In a wafer rotor, one upright must locate a top flange of the cassette, which slides in along z. Datum: spin axis and base plate's top face; x points to the cassette's open side.

- The flange runs from z = 6 to 149. It bears outwards on a face at x = 54.5 and sideways on one at y = -65.3, and may arrive 2.5 mm off centre.
- Welded to the plate at z = 0 and to a ring's underside at z = 165. The ring's rim is at radius 102; its opening has a corner at x = 61.5, y = -67.
- Stay inside radius 102.
- Spray and gas must pass through sideways; water must drain at the plate.
- 2,800 rpm, plus 75 N outwards along y.
- DI water and peroxide.
- 200 a year of this hand.

Two bearing faces at right angles suggest a rebated bar: a thick post for the load and a thin fence for the side. It is milled from 31.75 x 12.7 mm flat bar, 165 mm long, so the stock gives the outside sizes.

The post is 19.05 mm wide with eight 12.7 mm holes at 20 mm pitch for spray. Webs of 3.2 mm remain beside each hole. The guide weighs about 0.26 kg and pulls with some 1,940 N at speed; with pinned ends and the 75 N added, the webs see about 230 MPa. That calls for cold-drawn 316L with 310 MPa yield. The welded ends may soften, so full speed needs a spin test.

The fence is 3 mm thick. It starts 17 mm above the plate for drainage and stops 5 mm below the ring. Its last 8 mm ramps down by 2.4 mm, and the shoulder has a 4 mm chamfer, to gather an off-centre cassette. Notch corners keep the cutter's 2.5 mm radius.

The part in FreeCAD (millimetres):

```python
"""Front flange guide."""

import FreeCAD as App
import Part
from FreeCAD import Vector

INCH = 25.4
SPAN = 165  # from disc to ring
BAR_W = 1.25 * INCH
FLANGE_T = INCH / 2
FENCE_W = INCH / 2
FLANGE_FENCE_T = 3
POST_W = BAR_W - FENCE_W
DRAIN_GAP = 17  # between disc and fence
FLANGE_GAP = 5  # between a flange guide's fence and the ring
NOTCH_R = 2.5  # the cutter's corner in both gaps
LEAD_IN = 4  # chamfer at the mouth of the shoulder
RAMP_L, RAMP_H = 8, 2.4
HOLE_D, HOLE_EDGE, HOLE_PITCH = INCH / 2, 0.6, 20
FLANGE_HOLES = 8
FRONT_FLANGE = (FLANGE_T, FLANGE_FENCE_T, FLANGE_HOLES, FLANGE_GAP)  # post, fence, holes, gap


def prism(points, direction):
    points = [Vector(*p) for p in points]
    return Part.Face(Part.makePolygon(points + points[:1])).extrude(direction)


def guide(thickness, fence_t, holes, gap):
    """Lies on its outer face, from the disc along +x. The shoulder is at y = 0, the post on the +y side."""
    fence_end = SPAN - gap
    bar = prism(
        [
            (0, 0, 0),
            (DRAIN_GAP, 0, 0),
            (DRAIN_GAP, -FENCE_W, 0),
            (fence_end, -FENCE_W, 0),
            (fence_end, 0, 0),
            (SPAN, 0, 0),
            (SPAN, POST_W, 0),
            (0, POST_W, 0),
        ],
        Vector(0, 0, thickness),
    )
    notches = [
        e for e in bar.Edges
        if abs(e.CenterOfMass.z - thickness / 2) < 1e-5
        and abs(e.CenterOfMass.y) < 1e-5
        and 1 < e.CenterOfMass.x < SPAN - 1
    ]
    bar = bar.makeFillet(NOTCH_R, notches)

    # rebate, flared at its mouth
    rebate = prism(
        [
            (0, 0, fence_t),
            (0, -FENCE_W, fence_t),
            (SPAN, -FENCE_W, fence_t),
            (SPAN, LEAD_IN, fence_t),
            (SPAN - LEAD_IN, 0, fence_t),
        ],
        Vector(0, 0, thickness),
    )
    bar = bar.cut(rebate).removeSplitter()

    # ramp
    x = fence_end - RAMP_L
    ramp = prism(
        [
            (x, 0, fence_t),
            (x + 1.5 * RAMP_L, 0, fence_t - 1.5 * RAMP_H),
            (x + 1.5 * RAMP_L, 0, fence_t),
        ],
        Vector(0, -FENCE_W, 0),
    )
    bar = bar.cut(ramp).removeSplitter()

    for i in range(holes):
        x = SPAN / 2 + (i - (holes - 1) / 2) * HOLE_PITCH
        bar = bar.cut(Part.makeCylinder(HOLE_D / 2, thickness + 2, Vector(x, POST_W / 2, -1)))
    rims = [e for e in bar.Edges if isinstance(e.Curve, Part.Circle) and e.isClosed()]
    return bar.makeChamfer(HOLE_EDGE, rims)


result = guide(*FRONT_FLANGE)
Part.show(result)
```
